Closes the underside of a robot's foot, and comes off for access to the wiring. Heights count upward from the foot's mounting plane.
- Seat: a recess of Ø120.6 with a land at 3 mm height, from Ø117.6 outward.
- Gasket: Ø117 outside, Ø101 inside, 1.5 mm thick, on a ledge at 4.2 mm. The cover squeezes it to 1.2 mm.
- Threads: six M3, 6 mm deep, in that ledge on a 111 mm circle, every 60° from 0°.
- Nothing may stand below the mounting plane, screw heads included, or the foot rocks on the machine frame.
- It carries only the gasket's pressure. Splashes to IP54.
- Quantity: 500 a year.

There are 3 mm between land and mounting plane, and the screw heads have to fit in them too. A 2.5 mm plate leaves 0.5 mm free below. Its holes are countersunk at 90° to Ø6.72, so an M3 head, 1.9 mm high, sinks flush within the thickness.

The disc is Ø120 and drops into the recess with 0.3 mm to spare all round. Its rim stops on the metal land, which sets the gasket's squeeze. The screws pull 3.3 mm inside that land, so they are tightened only until the rim sits on it all round: more would dish the plate and squeeze the gasket further.

5052-H32 sheet resists splashes without paint. The part is flat, so a laser cuts outline and holes in one pass, and only the countersinks remain to be done.

CAD program (build123d, mm):

```python
"""Base cover, drawn upside down: z = 0 lies on the land, and the countersunk face at z = COVER looks down at the machine frame."""

import math
from build123d import *

CLEARANCE = {2: 2.4, 2.5: 2.9, 3: 3.4, 4: 4.5}
COVER_D = 120
COVER = 2.5
COVER_SCREW_R = 55.5


def polar(r, angle, z=0):
    return (r * math.cos(math.radians(angle)), r * math.sin(math.radians(angle)), z)


def spaced(count, shift=0.0):
    return [(k + shift) * 360 / count for k in range(count)]


def from_above(r, angles, z):
    return [Pos(polar(r, a, z)) for a in angles]


with BuildPart() as cover:
    Cylinder(COVER_D / 2, COVER, align=(Align.CENTER, Align.CENTER, Align.MIN))
    with Locations(*from_above(COVER_SCREW_R, spaced(6), COVER)):
        CounterSinkHole(CLEARANCE[3] / 2, 2.24 * 3 / 2, counter_sink_angle=90)

result = cover.part
```
